Two of these run in the undriven bogie of a ceiling hoist, 120 a year. A wheel sits on each end and turns with the axle.

From the axle's middle, to both sides alike:
- flanged ball bearing, bore 15, inner ring from 3.26 to 10.26 mm; the inner ring's rim is 19 mm across;
- wheel, bore 12, hub from 11 to 21.5 mm, tread centred at 16.5, driven by a 4 × 4 × 8 key;
- a 12 mm shaft circlip, 1 mm thick, outside the hub.

The rail's walls stand 27.5 mm from the middle. A caught fall puts 350 N on one axle, half on each wheel. The air is dry, but the rail is open below.

Strength hardly matters here: 175 N acting 5.5 mm outside the wheel's shoulder gives about 1 N m, less than 10 MPa in a 12 mm shaft. The bores set the diameters, and C45 is stiff, turns well and holds a sharp keyway.

The axle is 49 mm long, which leaves 3 mm to each wall. In the middle a 17 mm collar keeps the two bearings apart. It stays below the 19 mm rim, so it touches the inner rings only.

The 15 mm journals run on to 11 mm, past the bearings. Their ends are the shoulders that the wheels are held against, so no wheel rubs on a bearing. Circlip grooves, 11.5 mm across and 1.1 wide, start right at the hubs' outer ends.

Closed keyways 2.5 mm deep trap the keys. The part is turned from both ends and blackened against rust.

CAD program (build123d, mm):

```python
"""Plain axle."""

from build123d import *

WHEEL_OUT = 24.5
AXLE_D = 12
AXLE_JOURNAL_D = 15
CHEEK_T = 4.76
CHEEK_GAP = 8
TRAVEL_MODULE = 1.25
AXLE_TEETH = 24
TRAVEL_GEAR_W = 5.5


def rounded(points):
    """A face through the corners (x, y) or (x, y, radius); a negative radius is a chamfer."""
    with BuildSketch(mode=Mode.PRIVATE) as shape:
        Polygon(*[p[:2] for p in points], align=None)
        for x, y, *radius in points:
            corner = shape.vertices().sort_by_distance((x, y, 0))[0]
            if radius and radius[0] > 0:
                fillet(corner, radius[0])
            elif radius and radius[0] < 0:
                chamfer(corner, -radius[0])
    face = shape.sketch.face()
    return face if face.normal_at().Z > 0 else -face


def turned(profile):
    """A solid of revolution about z through the corners (diameter, z) or (diameter, z, radius)."""
    with BuildPart(mode=Mode.PRIVATE) as solid:
        with BuildSketch(Plane.XZ):
            add(rounded([(d / 2, *rest) for d, *rest in profile]))
        revolve(axis=Axis.Z)
    return solid.part


KEY_DEPTH = {2: (1.2, 1), 4: (2.5, 1.8), 5: (3, 2.3)}  # DIN 6885: in the shaft, in the hub


def key_seats(keys):
    """Closed keyways on the +y side of a shaft: (z of the middle, shaft diameter, width, length)."""
    with BuildPart(mode=Mode.PRIVATE) as seats:
        for z, d, width, length in keys:
            with BuildSketch(Plane((0, d / 2 - KEY_DEPTH[width][0], z), UP, NORTH)):
                SlotOverall(length, width)
            extrude(amount=width)
    return seats.part


UP = (0, 0, 1)
NORTH = (0, 1, 0)


def mirrored(half):
    """A profile that is the same at both ends, from its +z half."""
    return half + [(d, -z, *rest) for d, z, *rest in reversed(half)]


CHEEK_OUT = CHEEK_GAP / 2 + CHEEK_T
AXLE_BEARING_IN = CHEEK_OUT - 5.5
WHEEL_HUB = 11
WHEEL_CLIP = WHEEL_OUT - 3


def axle_profile(driven):
    collar = AXLE_JOURNAL_D + 2
    gear = [(TRAVEL_MODULE * (AXLE_TEETH + 2), TRAVEL_GEAR_W / 2), (collar, TRAVEL_GEAR_W / 2)] * driven
    return mirrored(gear + [(collar, AXLE_BEARING_IN), (AXLE_JOURNAL_D, AXLE_BEARING_IN), (AXLE_JOURNAL_D, WHEEL_HUB, -0.3), (AXLE_D, WHEEL_HUB), (AXLE_D, WHEEL_CLIP), (11.5, WHEEL_CLIP),
                            (11.5, WHEEL_CLIP + 1.1), (AXLE_D, WHEEL_CLIP + 1.1), (AXLE_D, WHEEL_OUT, -0.5), (0, WHEEL_OUT)])


AXLE_KEYS = [(side * (WHEEL_HUB + WHEEL_CLIP) / 2, AXLE_D, 4, 8) for side in (-1, 1)]

with BuildPart() as axle:
    add(turned(axle_profile(False)))
    add(key_seats(AXLE_KEYS), mode=Mode.SUBTRACT)

result = axle.part
```
